This spine of a prosthetic hand, 200 a year, passes 500 N from the middle knuckle (x 1.5, y -16.5) to the wrist; z counts from the wrist plate's underside, x toward the thumb, y toward the palm. It seats at z 3 on an 8 mm spigot and M3 screws at (2.8,±10.6) and (-12.6,0), and holds the knuckle bar at z 77 by M2.5 screws at (11.1,-6.5), (-8.3,-7), (12,1), (-8.2,1) and 2 mm dowels at (12,-15.5), (-8.2,-16.5). The nearest finger drives hang to z 32, leaving x 8.8 to 16, a gap near the bar at x -11 to -5.5, and the palm side beyond y 4; at (x,z) it also takes the thumb mount on y 7 (M3 (7.4,17.5), (7.4,23.5); dowels (2.5,17.5), (12.5,27)), the board on y -21.3 (M1.6 (8.7,28), (-7.8,66)), cover screws (M2 (±11.5,8.3) on y -14; (-8,8.3), (-7.8,66) on y 7) and a 10 mm grommet (-8,20).

The drives fill most of the palm, so the structure takes what they leave: a 2.5 mm plate on the palm side, from y 4.5 to 7, and a 6 mm web from x 9 to 15. Together they give 188 mm². 500 N is under 3 MPa there, and its offset toward the back raises the worst corner to about 25 MPa.

I mill it in one piece from 7075. That keeps the seats for wrist, bar and thumb true to each other, and the alloy holds the small threads well. A second, short web stands in the gap near the bar and carries the bar's other screws and the board's upper one. The foot is 8 mm high; a tab on its palm side reaches the wrist screw at y 10.6, which the plate would miss.

A pillar brings the board's lower screw out to y -21.3. Round the grommet the plate is thinned to 1.5 mm, to suit the groove of a standard one. The main web's inside corners have a 3.2 mm radius for the cutter.

CAD program (build123d, mm):

```python
"""Chassis. Foot, palm plate and two webs that stand between the drives."""

import math
from collections import namedtuple
from build123d import *

PLUG_SPIGOT_D = 8
COAX_TOP = 12
PLATE_T = 3
WRIST_SCREWS = [(2.8, 10.6), (-12.6, 0), (2.8, -10.6)]  # they clock the plug
Finger = namedtuple("Finger", "name x y z splay fan length middle bend")
FINGERS = INDEX, MIDDLE, RING, LITTLE = (
    Finger("index", 24.5, -11.5, 93, 0, 6, 39, 28, 35.9),
    Finger("middle", 1.5, -16.5, 96, 0, -1, 43, 28, 0),
    Finger("ring", -20, -16, 93.6, 4, -4, 39, 28, 0),
    Finger("little", -40, -10, 86, 10.5, -5, 34, 21.5, 0),
)
BAR_UNDER = -16
SMALL_PIN = 2
PRESS = -0.01
DOWEL_SUNK, DOWEL_PROUD = 3.5, 2.5  # a locating dowel is pressed into one piece, and is a close slide in the other
MOUNT_SCREW_X = 7.4
MOUNT_SCREW_ZS = (17.5, 23.5)
MOUNT_DOWELS = [(2.5, 17.5), (12.5, 27)]
FOOT_TOP, FOOT_HALF_W, FOOT_BACK, FOOT_TAB = 11, 16, -14, (-1.5, 7.2, 14.5)
PALM_PLATE = (4.5, 7)
CHASSIS_TOP = INDEX.z + BAR_UNDER
WEB_X, WEB_HEAD, WEB_RIB = (9, 15), (66, -19.3), (4.6, -3, 31)
SMALL_WEB = [(-9.4, 62.5, 1.5), (-5.9, 62.5, 1.5), (-5.9, CHASSIS_TOP), (-10.7, CHASSIS_TOP)]
CHASSIS_CORNER = 3.2
GROMMET_AT = (-8, 20)
GROMMET_HOLE = 10
GROMMET_D = 14
GROMMET_PANEL = 1.5
BAR_SCREWS = [(11.1, -6.5), (-8.3, -7), (12, 1), (-8.2, 1)]
BAR_DOWELS = [(12, -15.5), (-8.2, -16.5)]
PILLAR_D = 6
BOARD_Y = -21.3
BOARD_SCREWS = [(8.7, 28), (-7.8, 66)]
BOARD_POST, BOARD_POST_D = (10.3, 17.4), 2.4  # backs the board's lower corner while the vibrator's plug is pressed home
BACK_SCREWS = [(-11.5, 8.3), (11.5, 8.3)]
PALM_SCREWS = [(-8, 8.3), BOARD_SCREWS[1]]
PITCH = {1.6: 0.35, 2: 0.4, 2.5: 0.45, 3: 0.5, 4: 0.7, 10: 1.5}
CLEAR = {1.6: 1.8, 2: 2.2, 2.5: 2.7, 3: 3.2}
Y = (0, 1, 0)
Z = (0, 0, 1)
BACK = (0, -1, 0)
DOWN = (0, 0, -1)


def outline(corners):
    """A face from corners (u, v), or (u, v, radius) where they are rounded."""
    face = Face(Wire.make_polygon([c[:2] for c in corners]))
    for c in corners:
        if len(c) > 2:
            face = face.fillet_2d(c[2], [min(face.vertices(), key=lambda v: math.dist(tuple(v)[:2], c[:2]))])
    return face


def through(face, y0, y1, mode=Mode.ADD):
    """Extrudes an (x, z) outline from y0 to y1."""
    extrude(Plane.XZ.offset(-y0) * face, y1 - y0, dir=Y, mode=mode)


def oblong(u0, u1, v0, v1, radius=None):
    return outline([(u, v, radius) if radius else (u, v) for u, v in ((u0, v0), (u1, v0), (u1, v1), (u0, v1))])


def disc(u, v, d):
    return Face(Wire.make_circle(d / 2, Plane((u, v, 0))))


def turned(profile, mode=Mode.ADD, at=Location()):
    """Revolves an (r, z) profile."""
    revolve(at * (Plane.XZ * outline(profile)), Axis(spot(at, 0, 0, 0), way(at, Z)), mode=mode)


def spot(place, *point):
    return tuple((place * Pos(*point)).position)


def way(place, direction):
    return tuple((place * Pos(*direction)).position - place.position)


Hole = namedtuple("Hole", "kind at along d depth sink", defaults=[0])


def tap_drill(hole):
    """Diameter and depth of the hole that is drilled for a thread."""
    return round(hole.d - PITCH[hole.d], 2), hole.depth + 2 * PITCH[hole.d]


def cut_holes(holes):
    for hole in holes:
        r, depth = hole.d / 2, hole.depth
        profile = [(0, 0), (hole.sink / 2, 0), (r, hole.sink / 2 - r)] if hole.sink else [(0, 0), (r, 0)]
        profile.append((r, depth))
        if hole.kind == "tap":
            core, deep = tap_drill(hole)
            profile += [(core / 2, depth), (core / 2, deep)]
            r, depth = core / 2, deep
        profile.append((0, depth + (r * math.tan(math.radians(20)) if hole.kind in ("tap", "drill") else 0)))
        turned(profile, Mode.SUBTRACT, Plane(hole.at, z_dir=hole.along).location)


def dowel_hole(at, along):
    """The sliding seat of a locating dowel."""
    return Hole("seat", at, along, SMALL_PIN + 0.01, DOWEL_PROUD + 0.8)


CHASSIS_HOLES = [
    Hole("ream", (0, 0, PLATE_T), Z, PLUG_SPIGOT_D, COAX_TOP + 1 - PLATE_T),
    *(Hole("through", (*at, PLATE_T), Z, CLEAR[3], FOOT_TOP - PLATE_T) for at in WRIST_SCREWS),
    *(Hole("tap", (*at, CHASSIS_TOP), DOWN, 2.5, 6.7) for at in BAR_SCREWS),
    *(Hole("seat", (*at, CHASSIS_TOP), DOWN, SMALL_PIN + PRESS, DOWEL_SUNK) for at in BAR_DOWELS),
    *(Hole("tap", (x, BOARD_Y, z), Y, 1.6, 5.7) for x, z in BOARD_SCREWS),
    *(Hole("tap", (x, FOOT_BACK, z), Y, 2, 5.3) for x, z in BACK_SCREWS),
    *(Hole("tap", (x, PALM_PLATE[1], z), BACK, 2, 5.3) for x, z in PALM_SCREWS),
    *(Hole("tap", (MOUNT_SCREW_X, PALM_PLATE[1], z), BACK, 3, 6) for z in MOUNT_SCREW_ZS),
    *(dowel_hole((x, PALM_PLATE[1], z), BACK) for x, z in MOUNT_DOWELS),
]

r, (rib_x, rib_y, rib_top), (tab0, tab1, tab_y) = CHASSIS_CORNER, WEB_RIB, FOOT_TAB
pillar_x = BOARD_SCREWS[0][0] - PILLAR_D / 2
foot = [(-FOOT_HALF_W, FOOT_TOP), (-FOOT_HALF_W, PLATE_T), (WEB_X[1], PLATE_T), (WEB_X[1], CHASSIS_TOP), (WEB_X[0], CHASSIS_TOP)]
with BuildPart() as chassis:
    through(oblong(-FOOT_HALF_W, WEB_X[1], PLATE_T, CHASSIS_TOP), *PALM_PLATE)
    through(outline([*foot, (WEB_X[0], FOOT_TOP, r)]), FOOT_BACK, PALM_PLATE[0])
    through(outline([*foot, (WEB_X[0], rib_top, r), (rib_x, rib_top), (rib_x, FOOT_TOP, r)]), rib_y, PALM_PLATE[0])
    through(oblong(*WEB_X, WEB_HEAD[0], CHASSIS_TOP), WEB_HEAD[1], FOOT_BACK)
    through(outline(SMALL_WEB), BOARD_Y, PALM_PLATE[0])
    through(outline([*foot, (WEB_X[0], rib_top, r), (pillar_x, rib_top), (pillar_x, rib_top - PILLAR_D), (WEB_X[0], rib_top - PILLAR_D, r), (WEB_X[0], FOOT_TOP, r)]), FOOT_BACK, rib_y)
    for at, d in ((BOARD_SCREWS[0], PILLAR_D), (BOARD_POST, BOARD_POST_D)):
        through(disc(*at, d), BOARD_Y, FOOT_BACK)
    through(oblong(tab0, tab1, PLATE_T, FOOT_TOP), PALM_PLATE[1], tab_y)
    through(disc(*GROMMET_AT, GROMMET_HOLE), *PALM_PLATE, Mode.SUBTRACT)
    through(disc(*GROMMET_AT, GROMMET_D + 1), PALM_PLATE[0] + GROMMET_PANEL, PALM_PLATE[1], Mode.SUBTRACT)
    cut_holes(CHASSIS_HOLES)

result = chassis.part
```
